- Closes the open side of a shuttle's front pillar cover, so that cables and steel inside can't be seen or touched.
- The cover is an ASA channel with 3 mm rims, about 85 mm wide over them. The liner is cemented to the rims.
- Path from the foot: straight for about 230 mm, then 17° at 1,000 mm radius, then 30° at 450 mm, all in one plane.
- At the top, the path ends level with the middle of a steel boss 60 mm across, which stands out of the channel. The boss sits 15 mm off the path, toward the outside of the bend.
- On the left side, three 4 mm cables enter the channel level with the boss's middle, 28 mm off the path toward the inside of the bend. Side by side they take 13 mm along the path.
- A steel tube inside lies flush with the rims. It expands less than the plastic, and the liner must be free to slide on it.
- Temperatures may differ by 40 K from assembly.
- 200 a year, left and right.

The rims lie in one plane, so the liner can be a flat strip, curved only in outline. It is laser cut from 3 mm ASA sheet, and the same outline turned over fits the other side, without the cable notch.

ASA matches the cover: both cement well and grow together. Against the steel, a strip about 756 mm long moves some 756 x 0.000083 x 40 = 2.5 mm. I therefore keep it 3 mm clear of the boss all round. It isn't glued to the tube.

The width is 84 mm. This stays 0.4 mm inside the cover's outer edge on each side, so no lip shows, and still covers most of each 3 mm rim for the cement.

The upper end runs on to the boss's middle, with a cut-out of 33 mm radius round the boss. Cut straight across before the boss, it would leave the channel open on the inside of the bend, 24 mm wide over the last 33 mm, and a finger would reach the cables. The lower end stops 6 mm above the foot's datum.

On the left side, the upper end has a notch for the cables, 8 mm wide and 9 mm deep: half of their 13 mm, and the 2.5 mm that the strip moves. On the right side no cables enter here and the notch would leave a hole, so that piece is cut without it.

From the boss's middle on, the next liner closes the channel. If that one were cut straight across 33 mm past the middle, a finger would still get in there. I therefore ask its designer to bring it down to 1 mm from this strip's end, with the same cut-out and, on the left side, the same notch.

CAD program (CadQuery, mm):

```python
"""Front pillar liner: the first piece of a band that follows a whole arch over the cabin.

x is rearward and y up from the foot's datum, where the path starts at x = 16; z = 0 is the middle of the sheet."""

from math import cos, radians, sin, tan
import cadquery as cq

ARCH_Y = 16
ARCH_RAKE, ARCH_LEG = 5, 230
ARCH_ARCS = ((1000, 17), (450, 58), (4880, 17), (600, 52), (1500, 18))
ARCH_W = 76
ARCH_T = 3
BOW_ANGLES = (52, 89, 126)           # at each boss the arch has turned so far from upright; this liner ends level with the first
BOW_SHOE = (60, 18, 15)              # the boss: diameter, mean thickness, out from the arch's centre line
BOSS_GAP = 3                         # all round the boss: the strip moves 2.5 in 40 K
CABLE_NOTCH = (8, 9, 28)             # width, depth, in from the arch's centre line
LEFT = True                          # False leaves out the notch, for the right piece


def arch_point(turn, out=0):
    """In the arch's plane: where its centre line has turned so far from upright, moved outward by out."""
    y, z, start = ARCH_Y + ARCH_LEG * sin(radians(ARCH_RAKE)), ARCH_LEG * cos(radians(ARCH_RAKE)), ARCH_RAKE
    for radius, sweep in ARCH_ARCS:
        a, b = radians(start), radians(min(max(turn, start), start + sweep))
        y, z, start = y + radius * (cos(a) - cos(b)), z + radius * (sin(b) - sin(a)), start + sweep
    return y - out * cos(radians(turn)), z + out * sin(radians(turn))


def leg_point(height, out=0):
    """On the straight front leg, at a height above the feet, moved outward by out."""
    rake = radians(ARCH_RAKE)
    return ARCH_Y + height * tan(rake) - out * cos(rake), height + out * sin(rake)


side = (ARCH_W + 8) / 2
bend = ARCH_RAKE + ARCH_ARCS[0][1]   # where the first arc meets the second
end = BOW_ANGLES[0]

liner = (
    cq.Workplane("XY")
    .moveTo(*leg_point(6, side))
    .lineTo(*arch_point(ARCH_RAKE, side))
    .threePointArc(arch_point((ARCH_RAKE + bend) / 2, side), arch_point(bend, side))
    .threePointArc(arch_point((bend + end) / 2, side), arch_point(end, side))
    .lineTo(*arch_point(end, -side))         # the boss's middle
    .threePointArc(arch_point((bend + end) / 2, -side), arch_point(bend, -side))
    .threePointArc(arch_point((ARCH_RAKE + bend) / 2, -side), arch_point(ARCH_RAKE, -side))
    .lineTo(*leg_point(6, -side))
    .close()
    .extrude(ARCH_T / 2, both=True)
)

# x inward across the band, y onward along it
boss = cq.Plane(
    origin=(*arch_point(end), 0),
    xDir=(cos(radians(end)), -sin(radians(end)), 0),
    normal=(0, 0, 1),
)
liner = liner.cut(
    cq.Workplane(boss)
    .moveTo(-BOW_SHOE[2], 0)
    .circle(BOW_SHOE[0] / 2 + BOSS_GAP)
    .extrude(ARCH_T, both=True)
)
if LEFT:
    liner = liner.cut(
        cq.Workplane(boss)
        .moveTo(CABLE_NOTCH[2], 0)
        .rect(CABLE_NOTCH[0], 2 * CABLE_NOTCH[1])
        .extrude(ARCH_T, both=True)
    )

result = liner
```
